One compound gear in the gearbox of a small toy motor; 30,000 a year. Heights are in mm above the boss on which it stands.

- It turns at about 1,230 rpm on a fixed steel pin of 1.5 mm.
- A parallel axis lies 9 mm away. On it a 9-tooth acetal pinion (module 0.5, shift +0.35, height 3.6 to 5.45) drives this gear, which must turn three times slower.
- This gear in turn drives a 27-tooth acetal wheel (shift -0.35, height 5.5 to 7.0) on that same parallel axis.
- The driving pinion's own crown wheel reaches to 7.3 mm from its axis, at heights up to 3.6.
- Above, another wheel runs on the same pin. Its face is at 7.5, with a recess 3.8 mm wide and 0.4 deep round the pin.
- Torque at motor stall: 9.8 N mm.
- Greased once, for life.

The ratio and the 9 mm spacing fix the teeth: a 27-tooth wheel below and a 9-tooth pinion above, both of module 0.5. Both mates are acetal, so this gear is moulded in PA6; unlike plastics wear each other less.

The wheel is 1.2 mm thick, from 3.95 to 5.15 mm, with 0.35 mm to the wheels under and over it. The pinion runs on to 7.45 mm and covers its mate's full width. At stall its teeth carry 9.8 N mm / 2.25 mm = 4.4 N over 1.5 mm. With a form factor of 0.35 that is about 17 MPa.

A sleeve carries the gear down to the boss, with 0.05 mm of play under the gear and as much over it. The crown wheel comes within 1.7 mm of this axis, so the sleeve is no more than 3.1 mm wide. It also gives the 1.6 mm bore a length of 7.4 mm, which keeps the thin wheel from tilting. Three pin gates sit in small wells round the bore, under the next wheel's recess.

The part in CadQuery (millimetres):

```python
"""Second gear."""

import math
import cadquery as cq

LEAD_IN = 0.3  # chamfer at the lower mouth of the bore
BACKLASH = 0.15
PINION_TIP = 0.85
GATE_WELL, GATE_SINK = 0.3, 0.15  # a gear's pin gates tear off in wells, so much wider and below its face
FINE, FINE_SHIFT = 0.5, 0.35  # module of the reduction gears
SMALL_TEETH = 9
LARGE_TEETH = 27
DOWEL_BORE = 1.6
SLEEVE_D, SLEEVE_END_D = 3.1, 2.98
THRUST_PLAY = 0.05  # under this gear, to the boss, and over it, to the next wheel
SECOND_Z = (3.95, 5.15, 7.45)
HUB_GATES = (0.4, 1.35, 3, 0)


def polar(r, degrees):
    return r * math.cos(math.radians(degrees)), r * math.sin(math.radians(degrees))


def turned(points):
    """A solid of revolution about Z from its (radius, Z) profile."""
    return cq.Workplane("XZ").polyline(points).close().revolve(360, (0, 0, 0), (0, 1, 0))


def bore(d, mouth, end, lead=LEAD_IN):
    """The room of a round bore from Z = mouth, where it has a lead-in, to Z = end."""
    return turned([(0, mouth), (d / 2 + lead, mouth), (d / 2, mouth + math.copysign(lead, end - mouth)), (d / 2, end), (0, end)])


def gate_spots(gates):
    _, radius, count, first = gates
    return [polar(radius, first + k * 360 / count) for k in range(count)]


def gate_wells(gates, z):
    """The wells of a gear's pin gates in its face at that height."""
    return (
        cq.Workplane("XY", origin=(0, 0, z))
        .pushPoints(gate_spots(gates))
        .circle((gates[0] + GATE_WELL) / 2)
        .extrude(GATE_SINK, both=True)
    )


def spur(z0, z1, module, teeth, shift, addendum=1.0):
    """Involute teeth of 20 degrees from z0 to z1, the first on +X."""
    pitch_r, pressure = module * teeth / 2, math.radians(20)
    base_r, tip_r, root_r = pitch_r * math.cos(pressure), pitch_r + module * (addendum + shift), pitch_r - module * (1.25 - shift)
    involute = lambda r: math.tan(math.acos(base_r / r)) - math.acos(base_r / r)
    half = lambda r: math.degrees((math.pi / 2 + 2 * shift * math.tan(pressure) - BACKLASH / 2) / teeth + involute(pitch_r) - involute(r))
    mid_r = (base_r + tip_r) / 2
    foot = half(base_r)

    wheel = cq.Workplane("XY", origin=(0, 0, z0)).moveTo(*polar(root_r, -foot))
    for k in range(teeth):
        a = k * 360 / teeth
        if k:
            wheel = wheel.lineTo(*polar(root_r, a - foot))
        wheel = (
            wheel.lineTo(*polar(base_r, a - foot))
            .threePointArc(polar(mid_r, a - half(mid_r)), polar(tip_r, a - half(tip_r)))
            .lineTo(*polar(tip_r, a + half(tip_r)))
            .threePointArc(polar(mid_r, a + half(mid_r)), polar(base_r, a + foot))
            .lineTo(*polar(root_r, a + foot))
        )
    return wheel.close().extrude(z1 - z0)


def small_teeth(z0, z1):
    return spur(z0, z1, FINE, SMALL_TEETH, FINE_SHIFT, PINION_TIP)


def large_teeth(z0, z1):
    return spur(z0, z1, FINE, LARGE_TEETH, -FINE_SHIFT)


sleeve = turned([(0, THRUST_PLAY), (SLEEVE_END_D / 2, THRUST_PLAY), (SLEEVE_D / 2, SECOND_Z[0]), (0, SECOND_Z[0])])

result = (
    large_teeth(*SECOND_Z[:2])
    .union(small_teeth(*SECOND_Z[1:]))
    .union(sleeve)
    .cut(bore(DOWEL_BORE, THRUST_PLAY, SECOND_Z[2]))
    .cut(gate_wells(HUB_GATES, SECOND_Z[2]))
)
```
